The rod of this air cylinder is itself the stop: it rises 25 mm and a pallet runs into its flat side. All positions are from the tip.

- Blow: 1,100 N at the tip when raised. The flat must be at least 10 mm wide over the raised 25 mm.
- Guide ring with a D-hole, 26 mm across, its flat 10.3 mm from the axis and its corners R2.5: covers 0 to 6 mm lowered, 25 to 31 mm raised.
- Bush, 25 mm bore: covers 6.5 to 36.5 mm lowered, 31.5 to 61.5 mm raised.
- Rod seal: its groove starts at 38.5 mm lowered; it needs a round, smooth rod. The rod is fitted through it tip first.
- From 76 mm: a magnet holder 6.2 mm long and a piston web of 5 mm, both bored 12 mm, an O-ring 9.5 x 1.5 inside the piston, a 1.8 mm spring washer and a nut M10 x 1.25, 10 mm high.
- Rear end no further than 100.3 mm.
- Unoiled air, light dust; 3,000 a year.

Raised, the rod bends most in the middle of the bush: 1,100 N x 46.5 mm on a 25 mm section gives 33 MPa. C45 carries that easily, and hard chrome gives the seal a lasting surface. The rod is turned and then ground while still fully round; only after that is the flat milled.

The flat lies 10 mm from the axis and is about 13.5 mm wide between its rounded edges. It is 31.5 mm long, enough for ring and stroke. It then climbs out at 30 degrees and is round again about 2 mm before the lowered seal. The slope and the R2 edges let the seal ride up unharmed when the rod goes in.

At 76 mm a shoulder carries the holder. The 12 mm spigot centres holder and piston and has the O-ring's groove. It stops 0.5 mm short of the web's rear face, so the nut clamps the stack and not the spigot. The thread leaves 1 mm beyond the nut, at 100 mm.

CAD program (build123d, mm):

```python
"""Rod."""

from math import radians, tan
from build123d import *

STROKE = 25
ROD_SIZE = 25
EDGE = 0.3  # broken edges
LEAD = 0.5  # lead-in of seats and spigots, across
GLAND_DEPTH = 1.2
GLAND_W = 2.1
COVER_END = 22
BUMPER_T = 3
BUMPER_SUNK = 2
BUMPER_PROUD = BUMPER_T - BUMPER_SUNK
RING_SCREW_Z = 3
RING_T = 2 * RING_SCREW_Z
NOSE_L = 28
MAGNET_T = 4
MAGNET_PLAY = 0.2
HOLDER_FLANGE_T = 2
HOLDER_L = HOLDER_FLANGE_T + MAGNET_T + MAGNET_PLAY
HOLDER_Z = COVER_END + BUMPER_PROUD + STROKE
PISTON_BORE = 12
PISTON_WEB = 5
STUD_THREAD = 10
NUT_H = 10
STUD_SPARE = 1
WASHER_T = 1.8
ROD_D = ROD_SIZE - 0.07  # as ground; 0.02 of chrome a side then makes it 25 f7
ROD_FLAT, ROD_TIP_D, ROD_TIP_L = 10, 23.2, 2
ROD_FLAT_L = RING_T + STROKE + 0.5  # runs out inside the bush, ahead of the rod seal
ROD_EDGE_R = 2  # along the flat and its run-out, to spare the bush and the seal
ROD_RUNOUT_SLOPE = tan(radians(30))  # the seal rides up it when the rod goes in
ROD_RUNOUT_L = (ROD_SIZE / 2 - ROD_FLAT) / ROD_RUNOUT_SLOPE
ROD_SHOULDER = NOSE_L + HOLDER_Z
ROD_L = ROD_SHOULDER + HOLDER_L + PISTON_WEB + WASHER_T + NUT_H + STUD_SPARE
SPIGOT_D = PISTON_BORE - 0.04
SPIGOT_END = ROD_SHOULDER + HOLDER_L + PISTON_WEB - LEAD
SPIGOT_GLAND_Z = ROD_SHOULDER + HOLDER_L + 1.2
STUD_RELIEF_D, STUD_RELIEF_W = 8.2, 2


def half_section(*corners):
    """A turned outline from (diameter, z) corners, to be revolved about z."""
    with BuildSketch(Plane.XZ) as section:
        with BuildLine():
            Polyline(*[(d / 2, z) for d, z in corners], close=True)
        make_face()
    return section.sketch


def band(inner_d, outer_d, z, width):
    """The section of a plain ring or groove."""
    return half_section((inner_d, z), (outer_d, z), (outer_d, z + width), (inner_d, z + width))


stud_chamfer = (STUD_THREAD - STUD_RELIEF_D) / 2
outline = half_section(
    (0, 0), (ROD_TIP_D, 0), (ROD_D, ROD_TIP_L), (ROD_D, ROD_SHOULDER - EDGE), (ROD_D - 2 * EDGE, ROD_SHOULDER),
    (SPIGOT_D, ROD_SHOULDER), (SPIGOT_D, SPIGOT_END - LEAD), (SPIGOT_D - 2 * LEAD, SPIGOT_END),
    (STUD_THREAD, SPIGOT_END), (STUD_THREAD, ROD_L - stud_chamfer), (STUD_RELIEF_D, ROD_L), (0, ROD_L))
gland = band(PISTON_BORE - 2 * GLAND_DEPTH, PISTON_BORE, SPIGOT_GLAND_Z, GLAND_W)
relief = band(STUD_RELIEF_D, PISTON_BORE, SPIGOT_END, STUD_RELIEF_W)
with BuildPart() as rod:
    revolve(outline, Axis.Z)
    for groove in (gland, relief):
        revolve(groove, Axis.Z, mode=Mode.SUBTRACT)
    with BuildSketch(Plane.YZ):
        Polygon((ROD_FLAT - EDGE, 0), (ROD_SIZE / 2, 0), (ROD_SIZE / 2, ROD_FLAT_L + ROD_RUNOUT_L),
                (ROD_FLAT, ROD_FLAT_L), (ROD_FLAT, EDGE / ROD_RUNOUT_SLOPE), align=None)
    extrude(amount=ROD_SIZE / 2, both=True, mode=Mode.SUBTRACT)
    shank = rod.faces().sort_by(SortBy.AREA)[-1]
    rim = shank.edges().filter_by_position(Axis.Z, 2 * ROD_TIP_L, ROD_FLAT_L + ROD_RUNOUT_L)
    fillet(rim.filter_by_position(Axis.Y, ROD_FLAT - EDGE, ROD_SIZE), ROD_EDGE_R)

result = rod.part
```
